A compass has to stand above the camera of a field robot, away from its motor. Design what holds it there.

Datum: centre of the camera's foot; x across, y forward, z up. The camera body is 34 mm wide, 30 deep and 35 high. Each side face has an M3 thread, 6 mm deep, at y 6, z 25. A plug cap on top fills x ±6, y -12 to -2, up to z 51.

The compass is a disc 28 mm in diameter, 8 high, weighing 7 g. Its underside has two M3 threads at x ±8, y 6. Compass included, stay below z 75. Nothing magnetic. Expect dust and the jolts of a field, about 3 g. One a year.

The camera offers a thread on each flank and an obstacle on top, so the natural shape is a U that straddles it. The load is a few tenths of a newton even in a jolt; stiffness and magnetism decide. I take 1.5 mm 5052 sheet, 20 mm wide, laser-cut and folded twice at an inside radius of one thickness. Aluminium does not disturb the compass. Steel screws would, two of them right beneath it, so all four screws are brass.

The legs stand 34 mm apart inside, flat on the camera's sides. Their 3.4 mm holes lie 31 mm below the underside of the top, which puts that underside at z 56, 5 mm above the plug cap. That leaves room for low screw heads under the compass. The legs run 6 mm past their holes. Two more 3.4 mm holes, 16 mm apart, take the compass, whose top then lies at z 65.5.

The model, in build123d:

```python
"""Compass bridge."""

from functools import cache
from build123d import *

X = Vector(1, 0, 0)
Z = Vector(0, 0, 1)
CLEAR = {2: 2.4, 3: 3.4, 4: 4.5, 5: 5.5, 6: 6.6}
CAMERA_W = 34
BRIDGE_T, BRIDGE_W, BRIDGE_H, BRIDGE_LAP = 1.5, 20, 37, 6
COMPASS_HOLES = 16


def outline(points, plane=Plane.XY, corner=0, holes=(), windows=()):
    """A polygon with rounded corners, round holes (x, y, d) and windows (points, corner radius)."""
    with BuildSketch(plane) as sketch:
        for k, (loop, radius) in enumerate([(points, corner), *windows]):
            with BuildSketch(mode=Mode.SUBTRACT if k else Mode.ADD) as shape:
                with BuildLine():
                    Polyline(*loop, close=True)
                make_face()
                if radius:
                    fillet(shape.vertices(), radius)
        for x, y, d in holes:
            with Locations((x, y)):
                Circle(d / 2, mode=Mode.SUBTRACT)
    return sketch.sketch


def oblong(x, y, length, width):
    return [(x + a * length / 2, y + b * width / 2) for a, b in ((-1, -1), (1, -1), (1, 1), (-1, 1))]


def fold(centre, a, b, inside, t, length):
    """A quarter bend of sheet between the directions a and b; it starts at centre and runs along a x b."""
    with BuildSketch(Plane(centre, a, a.cross(b))) as sketch:
        Circle(inside + t)
        Circle(inside, mode=Mode.SUBTRACT)
        Rectangle(inside + t, inside + t, align=Align.MIN, mode=Mode.INTERSECT)
    extrude(sketch.sketch, length)


BRIDGE_FLAT = CAMERA_W / 2 - BRIDGE_T
BRIDGE_HOLES = [(a * COMPASS_HOLES / 2, 0, CLEAR[3]) for a in (-1, 1)]


@cache
def make_compass_bridge():
    """z = 0 is the underside of its top; the origin lies at y 6, z 56 from the centre of the camera's foot."""
    with BuildPart() as bridge:
        extrude(outline(oblong(0, 0, 2 * BRIDGE_FLAT, BRIDGE_W), holes=BRIDGE_HOLES), BRIDGE_T, dir=Z)
        fold((BRIDGE_FLAT, -BRIDGE_W / 2, -BRIDGE_T), Z, X, BRIDGE_T, BRIDGE_T, BRIDGE_W)
        fold((-BRIDGE_FLAT, -BRIDGE_W / 2, -BRIDGE_T), -X, Z, BRIDGE_T, BRIDGE_T, BRIDGE_W)
        leg = oblong(0, -(BRIDGE_H + BRIDGE_T) / 2, BRIDGE_W, BRIDGE_H - BRIDGE_T)
        for x in (CAMERA_W / 2, -CAMERA_W / 2 - BRIDGE_T):
            extrude(outline(leg, Plane.YZ.offset(x), holes=[(0, BRIDGE_LAP - BRIDGE_H, CLEAR[3])]), BRIDGE_T, dir=X)
    return bridge.part


result = make_compass_bridge()
```
